Wheel body for a robot vacuum. It carries a soft tyre, 88 mm across and 15 mm wide, that is moulded round it. It takes 16 N from the floor and 1.3 N·m when the motor stalls.

From the wheel's outer face, z = 0, toward the gearbox:
- Tyre: z 0 to 15. It must not creep round or off.
- Shaft: 4.4 mm square from z 3.4 to shoulders at z 11.9.
- Steel drive plate: 14 x 14 x 2 mm, corners R2, against those shoulders. Its 4.56 mm square hole has 0.16 mm play on the shaft.
- Axle screw: M3 x 8, 9 mm washer, 2.5 mm over head and washer; it clamps the hub to the plate and mustn't stand out of the wheel.
- Gearbox: a boss 17 mm across ends at z 12.5. A skirt of 19.7 mm inner and 21.4 mm outer radius ends at z 13.3, and hair must not get behind it. Inside and outside the skirt, the gearbox's underside lies at z 16.

200,000 a year.

The 14 mm plate is there to take the drive at stall, so the hub has a square middle boss with a pocket that grips the plate by 0.04 mm. Behind it a 9.6 mm sleeve with a 4.36 mm square bore centres the wheel. It is tight on the shaft where the plate has play, so it takes the drive first. At 1.3 N·m the square's edges press it with some 40 MPa, about where ABS yields. If it gives, the plate takes hold after 2.3° and presses its pocket with 27 MPa, which ABS bears; the drive holds, but the wheel may keep that much slack each way. The sleeve ends 0.3 mm beyond the shaft, so the screw's washer always clamps the hub and never the shaft. The screw's head stays 0.6 mm inside the outer face.

ABS is stiff enough and moulds cheaply. A 2 mm web joins boss and rim. Six low spokes and eighteen ribs stiffen it without thick sections, and 0.9 mm radii ease the roots of rim, rings and boss.

A ring of 18.4 mm radius rises to z 15, inside the gearbox skirt. It overlaps the skirt by 1.7 mm, so hair has to turn twice.

Outside, a 74 mm flange at mid-width has eighteen notches. The tyre flows into them and is keyed both ways.

CAD program (build123d, mm):

```python
"""Hub. The wheel's outer face, the brief's z = 0, lies at z = 32 here; +z points toward the gearbox in both."""

from functools import cache
from math import radians, tan
from build123d import *

WALL, DRAFT, RIB_DRAFT = 2, 1.5, 0.7
SHAFT_D = 5.96
SHAFT_FOOT = 35.4
SQUARE, SQUARE_LENGTH, SQUARE_CORNER_R = 4.4, 8.5, 0.3  # the wheel's end of the shaft
PLATE_WIDTH = 14
PLATE_THICKNESS = 2
PLATE_CORNER_R = 2
PLATE_PRESS = 0.04
PLATE_TOP = SHAFT_FOOT + SQUARE_LENGTH  # the axle screw clamps the hub on the plate, and the plate on the shoulders of the square
PLATE_FOOT = PLATE_TOP - PLATE_THICKNESS
RIM_D = 68
TYRE_FOOT = 32
TYRE_WIDTH = 15
TYRE_TOP, TYRE_MIDDLE = TYRE_FOOT + TYRE_WIDTH, TYRE_FOOT + TYRE_WIDTH / 2
HUB_RINGS = [(32.3, RIM_D / 2, TYRE_TOP), (27.6, 29, 46.7), (17, 18.4, TYRE_TOP)]  # inner and outer radius, top
HUB_RIBS, HUB_RIB, HUB_RIB_TOP = 18, 1.3, 46.3
HUB_ROOT_R = 0.9  # where rim, rings and middle boss stand on the web
SPOKES, SPOKE_TOP = 6, 38.5
FLANGE_D, FLANGE_THICKNESS, FLANGE_NOTCH = 74, 2.4, 3  # keys the tyre
SLEEVE_D, SLEEVE_PRESS, SLEEVE_FOOT = 9.6, 0.04, SHAFT_FOOT - 0.3  # it stands proud of the shaft, so the screw's washer always bears on it
RIM_STEP = (33.2, 0.3)  # radius and depth of the step in the rim's face


def drafted(sketch, start, end, draft=DRAFT, mode=Mode.ADD):
    """Extrudes a plan from one level to another, narrowing on the way."""
    faces = [Pos(0, 0, start) * face for face in sketch.faces()]
    for face in faces:
        extrude(face if face.normal_at().Z * (end - start) > 0 else -face, abs(end - start), taper=draft, mode=mode)


def boss(at, diameter, start, end, draft=RIB_DRAFT, mode=Mode.ADD):
    """A round boss that narrows from its root at start."""
    plane = Plane((*at, start), z_dir=(0, 0, end - start))
    tip = diameter / 2 - abs(end - start) * tan(radians(draft))
    add(Solid.make_cone(diameter / 2, tip, abs(end - start), plane) if draft else Solid.make_cylinder(tip, abs(end - start), plane), mode=mode)


def cored(at, diameter, mouth, floor, draft=0, lead_in=0):
    """A cored hole, with a lead-in at its mouth."""
    boss(at, diameter, mouth, floor, draft, Mode.SUBTRACT)
    if lead_in:
        boss(at, diameter + 2 * lead_in, mouth, mouth + (1.5 if floor > mouth else -1.5) * lead_in, 45, Mode.SUBTRACT)


def patch(x0, y0, x1, y1, turn=0):
    """A rectangular plan by its corners, turned about the origin."""
    with BuildSketch() as plan:
        with Locations(Rot(0, 0, turn) * Pos((x0 + x1) / 2, (y0 + y1) / 2)):
            Rectangle(abs(x1 - x0), abs(y1 - y0))
    return plan.sketch


def square_plan(play):
    """The hole for the shaft's square end."""
    with BuildSketch() as plan:
        RectangleRounded(SQUARE + play, SQUARE + play, SQUARE_CORNER_R)
    return plan.sketch


def plate_plan(grow):
    with BuildSketch() as plan:
        RectangleRounded(PLATE_WIDTH + 2 * grow, PLATE_WIDTH + 2 * grow, PLATE_CORNER_R + grow)
    return plan.sketch


@cache
def make_hub():
    centre, web = (0, 0), TYRE_FOOT + WALL
    ceiling = PLATE_FOOT - WALL
    with BuildPart() as hub:
        boss(centre, RIM_D + 0.2, TYRE_MIDDLE, TYRE_FOOT)
        boss(centre, RIM_D + 0.2, TYRE_MIDDLE, TYRE_TOP)
        with BuildSketch(mode=Mode.PRIVATE) as flange:
            Circle(FLANGE_D / 2)
            with PolarLocations(FLANGE_D / 2, HUB_RIBS, 180 / HUB_RIBS):
                Circle(FLANGE_NOTCH / 2 + 0.5, mode=Mode.SUBTRACT)
        drafted(flange.sketch, TYRE_MIDDLE - FLANGE_THICKNESS / 2, TYRE_MIDDLE + FLANGE_THICKNESS / 2, 0)
        cored(centre, 2 * RIM_STEP[0], TYRE_TOP, TYRE_TOP - RIM_STEP[1], 20)
        cored(centre, 2 * HUB_RINGS[0][0], TYRE_TOP - RIM_STEP[1], web, RIB_DRAFT, 0.25)
        for inner, outer, top in HUB_RINGS[1:]:
            boss(centre, 2 * outer + 0.3, web, top)
            cored(centre, 2 * inner, top, web, RIB_DRAFT)
        drafted(plate_plan(WALL), web, PLATE_TOP, RIB_DRAFT)
        fillet(hub.edges().filter_by_position(Axis.Z, web - 0.1, web + 0.1), HUB_ROOT_R)
        for k in range(HUB_RIBS):
            drafted(patch(HUB_RINGS[1][1] - 0.7, -HUB_RIB / 2, HUB_RINGS[0][0] + 0.7, HUB_RIB / 2, k * 360 / HUB_RIBS), web, HUB_RIB_TOP, 0.6)
        for k in range(SPOKES):
            drafted(patch(SHAFT_D, -HUB_RIB / 2, HUB_RINGS[2][0] + 0.7, HUB_RIB / 2, k * 360 / SPOKES), web, SPOKE_TOP, RIB_DRAFT)
        # pocket of the fixing plate on the gearbox side; under it a ribbed sleeve, which the axle screw clamps
        drafted(plate_plan(-PLATE_PRESS / 2), PLATE_TOP, PLATE_FOOT, 0, Mode.SUBTRACT)
        drafted(plate_plan(0.3), PLATE_TOP, PLATE_TOP - 0.6, 30, Mode.SUBTRACT)
        drafted(plate_plan(0.2), TYRE_FOOT, ceiling, DRAFT, Mode.SUBTRACT)
        boss(centre, SLEEVE_D, ceiling, SLEEVE_FOOT)
        for turn in (45, 135):
            drafted(patch(-PLATE_WIDTH * 0.7, -HUB_RIB / 2, PLATE_WIDTH * 0.7, HUB_RIB / 2, turn), ceiling, SLEEVE_FOOT + 0.5, RIB_DRAFT)
        drafted(square_plan(-SLEEVE_PRESS), PLATE_FOOT, SLEEVE_FOOT, 0, Mode.SUBTRACT)
    return hub.part


result = make_hub()
```
